This part closes the rear of a hydraulic breaker's percussion body and holds its nitrogen. Distances run back from the joint face with the cylinder, heights from the piston's axis.
- Seal retainer: 68 mm across, enters 12 mm and carries an O-ring. It is ground 0.03 mm longer than its room, so the tie rods clamp it. Oil pushes it rearward with up to 33 kN.
- Piston tail: 42 mm across, on the axis, reaches back to 74 mm.
- Gas: at least 250 cm³ with the tail level with the retainer's rear face. 16 bar charge, 30 bar when hot and compressed.
- Valve sleeve: 35 mm across, centred 58 mm up, ends at the joint and must be held in against up to 16 kN.
- Four M16 tie rods at 36 mm to each side, above and below; nuts at the rear, tightened to 150 N m.
- Dowel: 6 mm, 42 mm below the axis, stands out 8 mm.
- Charging valve: M12 x 1.5, reachable from above.
- Cylinder face: 100 mm wide, from 50 mm below to 86 mm above.
- 800 a year, outdoors.

The head must hold gas, back up the retainer and cover the valve, so one solid block does all three. It is 42CrMo4, milled, bored from the joint face and painted.

A straight 56 mm bore would hold only about 167 cm³. I open it to 75 mm behind a 6 mm lip, which gives 287 cm³ and leaves 4.9 mm of wall to the 17 mm rod holes. The lip is the retainer's seat. The oil's 33 kN, taken at the middle of the seat, has a 6.5 mm lever to the chamber's wall. Spread round the 236 mm there, it bends the lip to about 150 MPa. The tie rods' clamp on the retainer loads it more. At 150 N m they pull about 47 kN each, and if all 188 kN went through the lip, it would bend to about 860 MPa. Even quenched and tempered, the block yields near 550 MPa at this thickness, so the lip as drawn is too thin. It must be 10 mm thick (GAS_NECK_L = 10), which brings the 860 MPa down to about 310 MPa and still leaves 279 cm³ for the gas. The block must be quenched and tempered as well.

The bore ends 80 mm back, 6 mm beyond the piston's reach, with a 12 mm end wall. A 20 degree cone at the mouth squeezes the O-ring in.

Only the front 42 mm rises to 86 mm, as a lug over the valve sleeve. Behind it the top drops to 50 mm, which saves about 1.4 kg and gives the charging valve a flat seat.

The model, in FreeCAD:

```python
"""Back head.

x runs from the rear face forward to the joint with the cylinder, at x = 92; z is the height above the piston's axis.
"""

from math import radians, tan

import FreeCAD as App
import Part
from FreeCAD import Vector

BODY = 100
HALF = BODY / 2
EDGE_CHAMFER = 1
DECK = 86  # top of the cylinder, over the valve
BACK_L = 92
LUG_L = 42  # the back head's lug holds the valve sleeve in
RETAINER_D = 68
REAR_SPIGOT = 12
GAS_D, GAS_END, GAS_NECK_D, GAS_NECK_L = 75, 12, 56, 6  # charged with nitrogen to 16 bar
GAS_VALVE = 13, -15
DOWEL_D = 6
DOWEL_V = 42
DOWEL_PLAY = 0.3
LEAD_ANGLE, LEAD = 20, 1  # the cones that squeeze O-rings into their bores
ROD_HOLE = 17
ROD_AT = 36
RODS = [(y, v) for y in (-ROD_AT, ROD_AT) for v in (-ROD_AT, ROD_AT)]

DRILL_POINT = 140
M12_FINE = (12, 1.5, 15)  # diameter, pitch and depth
ring = RETAINER_D / 2
LEAD_RUN = 1 / tan(radians(LEAD_ANGLE))
BORE_END = BACK_L - REAR_SPIGOT
BACK_BORE = [
    (GAS_END, 0),
    (GAS_END, GAS_NECK_D / 2),
    (GAS_END + 1, GAS_NECK_D / 2),
    (GAS_END + 1, GAS_D / 2),
    (BORE_END - GAS_NECK_L, GAS_D / 2),
    (BORE_END - GAS_NECK_L, GAS_NECK_D / 2),
    (BORE_END, GAS_NECK_D / 2),
    (BORE_END, ring),
    (BACK_L - LEAD * LEAD_RUN, ring),
    (BACK_L, ring + LEAD),
    (BACK_L, 0),
]

X = Vector(1, 0, 0)
DOWN = Vector(0, 0, -1)


def drill(d, depth):
    """A drilled hole with its point, down from the origin."""
    tip = d / 2 / tan(radians(DRILL_POINT / 2))
    hole = Part.makeCylinder(d / 2, depth, Vector(0, 0, 0), DOWN)
    point = Part.makeCone(d / 2, 0, tip, Vector(0, 0, -depth), DOWN)
    return hole.fuse(point)


# A block along x, with its long edges chamfered
head = Part.makeBox(BACK_L, BODY, DECK + HALF, Vector(0, -HALF, -HALF))
head = head.makeChamfer(
    EDGE_CHAMFER, [e for e in head.Edges if e.BoundBox.XLength > BACK_L / 2]
)
head = head.cut(Part.makeBox(BACK_L - LUG_L, BODY, DECK, Vector(0, -HALF, HALF)))

# Gas chamber and retainer bore
profile = Part.makePolygon([Vector(x, r, 0) for x, r in BACK_BORE + BACK_BORE[:1]])
head = head.cut(Part.Face(profile).revolve(Vector(0, 0, 0), X, 360))

# Tie rod holes
for y, v in RODS:
    head = head.cut(Part.makeCylinder(ROD_HOLE / 2, BACK_L, Vector(0, y, v), X))

# Dowel hole
head = head.cut(
    drill(DOWEL_D + DOWEL_PLAY, 10)
    .rotated(Vector(0, 0, 0), Vector(0, 1, 0), 90)
    .translated(Vector(BACK_L, 0, -DOWEL_V))
)

# Gas valve port
port = Vector(*GAS_VALVE, HALF)
head = head.cut(drill(10.5, 34).translated(port))
head = head.cut(Part.makeCylinder(M12_FINE[0] / 2, M12_FINE[2], port, DOWN))

result = head
Part.show(result)
```
